In a small toggle clamp this link pushes the arm down and also sets how far the toggle goes past centre. It straddles the arm's 3.8 mm thick tail on a 3.15 mm pin, and 12.7 mm above that a 3.8 mm thick rod end on a 3.95 mm pin, while lever plates run outside it with inner faces 4.10 mm from the middle plane; it carries 1,750 N in compression. It swings about 50° on the arm, and when it leans 4.1° forward of square to the arm it must stop against the arm's top edge, 3.3 mm above the lower pin's centre, with 8,000 needed a year and only assembly grease on the pins.

Two side plates tied by a web do both jobs in one piece: the sides carry the load and the web's lower edge is the stop. The link is folded to a U from 1.9 mm strip in a progressive die.

The sides stand 2.05 to 3.95 mm from the middle, leaving 0.15 mm to the arm, the rod end and the lever plates. The web's front face is 6.5 mm ahead of the pins. Its edge starts 3.77 mm above the lower pin, which puts contact at 4.1° of lean.

The lower eyes bear 1,750 / (2 × 1.9 × 3.15) = 146 MPa while the joint turns, and the stop edge takes repeated knocks. Both need a hard surface, so the part is DC01, soft enough for the 1.0 mm bends, then case hardened. The holes are reamed in line after folding and honed after hardening.

The part in build123d (millimetres):

```python
"""Link. U-shaped toggle link, along z from its lower pin; the lower edge of its web is the stop past centre."""

import math
from build123d import *

ARM_PIVOT = Vector(21.9, 22.0)
LINK_LENGTH, LEVER_LENGTH = 12.7, 25.9
OVERTRAVEL = 2  # degrees of the lever past dead centre: enough to outlast the pins' play under load, few enough for the rod to pull it back
SHEET = 1.9  # 14 gauge
SIDE_PLAY = 0.15  # at each side of a fork
PIVOT_HOLE = 3.2
PIN_HOLE = 4.0
ARM_HEIGHT = 8.0
ARM_UNDERSIDE = 17.3
LINK_BEND_R, LINK_EYE_R, LINK_HEAD_R = 1.0, 3.3, 3.6
WEB_FRONT = 6.5  # the link's web, ahead of its pins
WEB_TO = 11.3  # from the lower pin


def sin(degrees):
    return math.sin(math.radians(degrees))


def polar(length, lean):
    """A step that leans rearward from upright."""
    return Vector(0, length).rotate(Axis.Z, -lean)


ARM_TOP = ARM_UNDERSIDE + ARM_HEIGHT - ARM_PIVOT.Y  # over the pivot
LINK_OVER = math.asin(LEVER_LENGTH / LINK_LENGTH * sin(OVERTRAVEL))
WEB_FROM = (ARM_TOP + WEB_FRONT * math.sin(LINK_OVER)) / math.cos(LINK_OVER)  # past dead centre, the web's edge lands on the arm
FORK_IN = SHEET + SIDE_PLAY  # the link straddles the arm's tail
FORK_OUT = FORK_IN + SHEET
CHEEK_IN = FORK_OUT + SIDE_PLAY
CHEEK_OUT = CHEEK_IN + SHEET


def bent_section(plane, middle_line, sheet, bend_r):
    """The section of a strip of one thickness, bent along its middle line."""
    with BuildSketch() as section:
        with BuildLine():
            FilletPolyline(*middle_line, radius=bend_r + sheet / 2)
        trace(line_width=sheet)
    return plane * section.sketch


def link_outline(front):
    """One side of the link, about its lower eye, with the band that runs forward to the web."""
    head = Vector(0, LINK_LENGTH)
    flare = math.degrees(math.asin((LINK_HEAD_R - LINK_EYE_R) / LINK_LENGTH))
    with BuildSketch() as side:
        Circle(LINK_EYE_R)
        with Locations(head):
            Circle(LINK_HEAD_R)
        Polygon(polar(LINK_EYE_R, 90 + flare), head + polar(LINK_HEAD_R, 90 + flare), head + polar(LINK_HEAD_R, -90 - flare), polar(LINK_EYE_R, -90 - flare), align=None)
        with Locations((0, WEB_FROM)):
            Rectangle(front, WEB_TO - WEB_FROM, align=(Align.MAX, Align.MIN))
    return side.sketch


wall, web, back = FORK_IN + SHEET / 2, SHEET / 2 - WEB_FRONT, 2 * LINK_HEAD_R
fork = bent_section(Plane.XY, [(back, -wall), (web, -wall), (web, wall), (back, wall)], SHEET, LINK_BEND_R)
side = Plane.XZ * link_outline(WEB_FRONT + 1)
with BuildPart() as link:
    extrude(fork, amount=2 * LINK_LENGTH, both=True)
    extrude(side, amount=CHEEK_OUT, both=True, mode=Mode.INTERSECT)
    with Locations(Plane.XZ):
        Hole(PIVOT_HOLE / 2)
    with Locations(Plane.XZ * Pos(0, LINK_LENGTH)):
        Hole(PIN_HOLE / 2)

result = link.part
```
